Please design the rear wall of a UPS's battery bay, which carries the cartridges' sockets; 800 a year.

Positions are x/z in mm from the middle and the lowest shelf's top. Side walls: 442 apart, 5.1 holes at z 22, 347, 672, 14 behind the wall's front face. Room: z −26 to 720, 31 deep.

In front: sixteen sockets at ±55.5, ±166.5/100, 286, 472, 658. Each floats on two M4 shoulder screws, 26 above and below its middle, and needs a 42 × 39 opening, to be drawn forward with its leads. Cartridge vents, 16 × 4, lie 30 left of each socket, 38 and 48 above. Four shelves, pitch 186, end against the face; M5 earthing screws enter from behind at ±166, 14 below each.

Behind: M6 insulators at 0, ±111/212, 582; an M4 thermistor at 83/400.

Cartridges press on the shoulder screws with an estimated 90 N.

Sockets and shelves both need a flat front face, so the wall is one sheet whose two side flanges, 24 mm deep, point to the rear. They take three rivets a side. At 441 mm wide it has 0.5 mm of play at each side wall, and its 742 mm of height fits the 746 mm available.

It is 2 mm galvanised steel, punched, tapped and folded. Without paint, the eight earthing screws make contact between wall and shelves.

Each socket has its 42 × 39 mm window, through which its leads follow when it is changed from the front. The M4 threads are cut in the sheet, so nobody has to hold a nut behind it. When a cartridge is pushed home, the screws' shoulders bear on the sheet and the threads don't take the 90 N.

Two slots of 16 × 4 mm near each window continue the cartridge's own vents, so battery gas isn't shut in.

The part in CadQuery (millimetres):

```python
"""Battery wall. Origin: the middle of its front face, 26 below the lowest shelf's top; y points to the rear.
The heights among the constants count from the floor, 108 below that top; only PLUG_Z and GAS_VENTS count from each shelf's top."""

import cadquery as cq

SHEET_T = 2
LIP, LIP_HOLE = 24, 14  # usual flange, and its holes from the outer face
CLEAR = {3: 3.4, 4: 4.5, 5: 5.5, 6: 6.6, 8: 9, 12: 13}  # clearance holes by thread
RIVET_HOLE = 4.9
FLOOR_GAP, BASE_SKIRT = 42, 40
BASE_Z = FLOOR_GAP + BASE_SKIRT
BAY = 221  # half the clear width between the inner walls
BAY_PLAY = 0.5
SPAN = BAY - BAY_PLAY
LEVEL_Z = 108
LEVEL_PITCH = 186
LEVELS = 4
SHELF_Z = [LEVEL_Z + k * LEVEL_PITCH for k in range(LEVELS)]
UPRIGHT_Z, UPRIGHT_RIVET_Z = (84, 826), (130, 455, 780)  # ends of the sheet, and its rivets
BOND_X = 166  # earthing screws in the rear lips of the shelves
CART_H = 158
CART_PITCH = 111
CART_X = [(k - 1.5) * CART_PITCH for k in range(4)]
GAS_SLOT, GAS_PITCH, GAS_X = (16, 4), 10, -30  # vents of the cartridges and the wall behind them
PLUG_Z = 100
SOCKET_HOLES = 52
SOCKET_WINDOW = (42, 39)
BUS_X = (-111, 0, 111)
BUS_POSTS = (320, 690)
PROBE_AT = (83, 508)


def both(size):
    return (-size, size)


def around(middle, length):
    return (middle - length / 2, middle + length / 2)


GAS_VENTS = [(GAS_X, CART_H - k * GAS_PITCH) for k in (1, 2)]
SOCKETS = [(x, z + PLUG_Z) for z in SHELF_Z for x in CART_X]
SOCKET_SCREWS = [(x, dz) for x, z in SOCKETS for dz in around(z, SOCKET_HOLES)]
SHELF_BONDS = [(x, z - LIP_HOLE) for z in SHELF_Z for x in both(BOND_X)]
BUS_FEET = [(x, z) for x in BUS_X for z in BUS_POSTS]


def rounded_block(width, depth, radius, y):
    """A block of the sheet's height, from y on, with its two upright edges at y rounded."""
    return (
        cq.Workplane("XY", origin=(0, y, UPRIGHT_Z[0] - BASE_Z))
        .box(width, depth, UPRIGHT_Z[1] - UPRIGHT_Z[0], centered=(True, False, False))
        .edges("|Z and <Y")
        .fillet(radius)
    )


def at_web(spots):
    """The spots on the outer face of the sheet, with heights from the floor."""
    return cq.Workplane("XZ", origin=(0, 0, -BASE_Z)).pushPoints(spots)


# sheet with a flange along each side
wall = rounded_block(2 * SPAN, LIP, 2 * SHEET_T, 0).cut(
    rounded_block(2 * (SPAN - SHEET_T), LIP, SHEET_T, SHEET_T)
)

# rivet holes through both flanges
wall = wall.cut(
    cq.Workplane("YZ", origin=(-BAY, 0, -BASE_Z))
    .pushPoints([(LIP_HOLE, z) for z in UPRIGHT_RIVET_Z])
    .circle(RIVET_HOLE / 2)
    .extrude(2 * BAY)
)

for d, spots in (
    (4, [*SOCKET_SCREWS, PROBE_AT]),  # tapped M4
    (CLEAR[5], SHELF_BONDS),
    (CLEAR[6], BUS_FEET),
):
    wall = wall.cut(at_web(spots).circle(d / 2).extrude(-SHEET_T))

# socket windows and gas vents
wall = wall.cut(at_web(SOCKETS).rect(*SOCKET_WINDOW).extrude(-SHEET_T))
vents = [(x + u, z - PLUG_Z + v) for x, z in SOCKETS for u, v in GAS_VENTS]
wall = wall.cut(at_web(vents).rect(*GAS_SLOT).extrude(-SHEET_T))

result = wall
```
